- Where it goes: at each corner of a glazed cabinet door, joining one horizontal and one upright bar at 90°.
- Both bars are 20 mm square tubes with a 14 mm square bore. They start 10 mm from the corner's centre, and their front and back faces are flush with each other.
- The outer corner is where people brush past, and it must not be sharp.
- A 6 mm wide self-adhesive seal crosses the back, from 2 to 8 mm outside the door's opening. It needs a flat, closed surface level with the bars.
- Load: the door weighs about 2.5 kg and hangs from one upright, which puts about 1 N·m of racking on each corner.
- Warm, dry air up to 70 °C at the back.
- Joined with a hand press; 2,400 a year.

A solid 20 mm block would sink and warp, so I mould the corner in PA6-GF30 and core it from the back, where the door hides it. The side walls and the front are about 3 mm thick.

Coring opens the very face that the seal needs. I therefore step the mouth: a seat 1.5 mm deep inside a 2 mm rim takes a glued cover plate flush with the bars.

The outer corner has a 15 mm radius, and the front edges round it have 1.5 mm. The two inner sides stay square to butt against the tubes.

Two pegs, 20 mm long and 13.6 mm square, enter the 14 mm bores. Six crush ribs on each, 0.7 mm tight at the root, take up the clearance and resist the racking. The pegs lie in the parting plane and are pocketed from both sides to a 2 mm web, so the mould opens straight.

The model, in build123d:

```python
"""Door corner."""

from build123d import *

TUBE, WALL = 20, 3  # the bars' outside size and wall thickness
PEG = 20
PEG_SIZE = TUBE - 2 * WALL - 0.4
RIB_R, RIB_SPAN, RIB_GRIP = 1, 11, 0.7  # crush ribs, 0.7 tight at the root and 0.5 on average
RIB_AT = (TUBE + RIB_GRIP) / 2 - WALL - RIB_R
DRAFT = 0.6
DOOR_R = 15
DOOR_EDGE = 1.5
CORNER_WALL, CAP_T, CAP_RIM = 3, 1.5, 2  # a flush cap closes each corner under the seal
X = Vector(1, 0, 0)
SIDES = (-1, 1)


def grid(w, h):
    return [(sx * w / 2, sy * h / 2) for sy in SIDES for sx in SIDES]


def crush_rib():
    """V-shaped rib along z from a connector's shoulder, with a lead-in"""
    with BuildPart() as rib:
        with BuildSketch(Plane.XY.offset(-0.5)):
            RegularPolygon(RIB_R, 4)
        extrude(amount=PEG - 4.5, taper=DRAFT)
        extrude(rib.faces().sort_by(Axis.Z)[-1], 3, taper=8)
    return rib.part


def side_peg():
    """Ribbed peg along x, pocketed from both sides down to a middle web"""
    root, tip = TUBE / 2 - 1, TUBE / 2 + PEG
    with BuildPart() as peg:
        with BuildSketch():
            with Locations((root, 0)):
                Rectangle(tip - root, PEG_SIZE, align=(Align.MIN, Align.CENTER))
        extrude(amount=PEG_SIZE / 2, taper=DRAFT)
        with BuildSketch(Plane.XY.offset(1)):
            with Locations((TUBE / 2 + PEG / 2 - 1, 0)):
                RectangleRounded(PEG - 3, PEG_SIZE - 5, 1.5)
        extrude(amount=PEG_SIZE / 2, taper=-DRAFT, mode=Mode.SUBTRACT)
        chamfer([e for e in peg.faces().sort_by(Axis.X)[-1].edges() if e.center().Z > 0], 0.8)
        mirror(about=Plane.XY)
        with Locations([Plane((TUBE / 2, y, z), z_dir=X) for y, z in grid(RIB_SPAN, 2 * RIB_AT) + [(-RIB_AT, 0), (RIB_AT, 0)]]):
            add(crush_rib())
    return peg.part


def door_corner_outline():
    with BuildSketch() as outline:
        Rectangle(TUBE, TUBE)
        fillet(outline.vertices().sort_by(Axis((0, 0, 0), (1, 1, 0)))[0], DOOR_R)
    return outline.sketch


with BuildPart() as corner:
    extrude(door_corner_outline(), TUBE / 2, both=True, taper=DRAFT)
    fillet([e for e in corner.faces().sort_by(Axis.Z)[0].edges() if min(e.center().X, e.center().Y) < -1], DOOR_EDGE)
    for rim_w, depth in ((CORNER_WALL, TUBE - CORNER_WALL), (CAP_RIM, CAP_T)):  # cored from behind, with a seat for the cap
        with BuildSketch(Plane.XY.offset(TUBE / 2)):
            offset(door_corner_outline(), -rim_w)
        extrude(amount=-depth, taper=DRAFT, mode=Mode.SUBTRACT)
    with Locations(Rot(0, 0, 0), Rot(0, 0, 90)):
        add(side_peg())

result = corner.part
```
